Thumb on top, fingers around the side: this is the coloured button on the end of a pipette's plunger. It is pressed thousands of times with up to 25 N and turned with about 20 N mm to set the volume, sometimes in wet gloves.

It goes onto a ten-sided head, 16 mm over the corners. Measured down from the head's flat top, the sides run 4.5 mm, widening by 0.55° a side to those 16 mm, then step in by about 0.27 and carry on to 5.9. The top may carry a moulding nub 0.5 mm high, 5 mm from the axis. The button has to cover the head's top and sides to below the step, and the whole must not stand more than 3 mm above the head's top.

It's pushed on at the end of assembly, covers a screw, and must come off again for service without breaking. Ethanol wipes, 15 to 40 °C, 100,000 a year.

The head has ten sides, so I give the cap ten inside and ten outside. The inner ones carry the torque without glue, the outer ones give wet fingers a hold. The wall is 0.95 mm at the flats, the corners are rounded by 1.8, and the top is a shallow dome with a soft edge.

Thumb force goes through a ledge onto the rim of the head's top. That ring outside a 13.8 mm circle is 36 mm², so 25 N make 0.7 MPa. Within the circle a pocket 0.6 deep clears the nub, which would otherwise let the cap rock.

Two barbs, 3 mm wide and 0.25 high, snap under the head's step. They slope on both sides, so the cap also pulls off again.

PP is tough enough for that and stands ethanol. It also lets the barbs be stripped off the core, so a plain two-plate mould does, gated at the lower rim.

The part in build123d (millimetres):

```python
"""Cap. Z points up from its lower rim; the head's flat top lies at z = 5.5.

HEAD_Z and STEP_Z are levels on the whole pipette, where the cap's top is at LENGTH.
"""

from math import cos, pi
from build123d import *

LENGTH = 225
DRAFT = 0.55
GATE_ROOM = 0.6
BARB_W = 3
CAP_R = 9
CAP_H = 7.7
CAP_DOME = 80
CAP_WALL = 0.95
FACETS = 10
HEAD_R, HEAD_Z = CAP_R - CAP_WALL / cos(pi / FACETS), (216.9, 222.8)
CAP_BARB, STEP_Z = 0.25, LENGTH - CAP_H + 1  # two barbs of the cap catch under a step of the head


def level(z):
    return Plane.XY.offset(z)


ledge = HEAD_Z[1] - (LENGTH - CAP_H)
with BuildPart() as cap:
    with BuildSketch() as outline:
        RegularPolygon(CAP_R, FACETS)
        fillet(outline.vertices(), 1.8)
    extrude(amount=CAP_H + 1, taper=1)
    with Locations((0, 0, CAP_H - CAP_DOME)):
        Sphere(CAP_DOME, rotation=(90, 0, 0), mode=Mode.INTERSECT)
    fillet(cap.faces().sort_by(Axis.Z)[-1].edges(), 1.2)
    with BuildSketch():
        RegularPolygon(HEAD_R, FACETS)
    extrude(amount=ledge, taper=DRAFT, mode=Mode.SUBTRACT)
    # a ledge bears on the head's rim; the pocket inside it clears the moulding nub on the head
    with BuildSketch(level(ledge)):
        Circle(HEAD_R - 1.1)
    extrude(amount=GATE_ROOM, taper=20, mode=Mode.SUBTRACT)
    # barbs, which ramp on and off
    with BuildSketch(Plane.YZ):
        with Locations((HEAD_R * cos(pi / FACETS), STEP_Z - (LENGTH - CAP_H))):
            Polygon((0.05, 0.08), (-CAP_BARB, -0.5), (0.05, -1), align=None)
        mirror(about=Plane.YZ)
    extrude(amount=BARB_W / 2, both=True)

result = cap.part
```
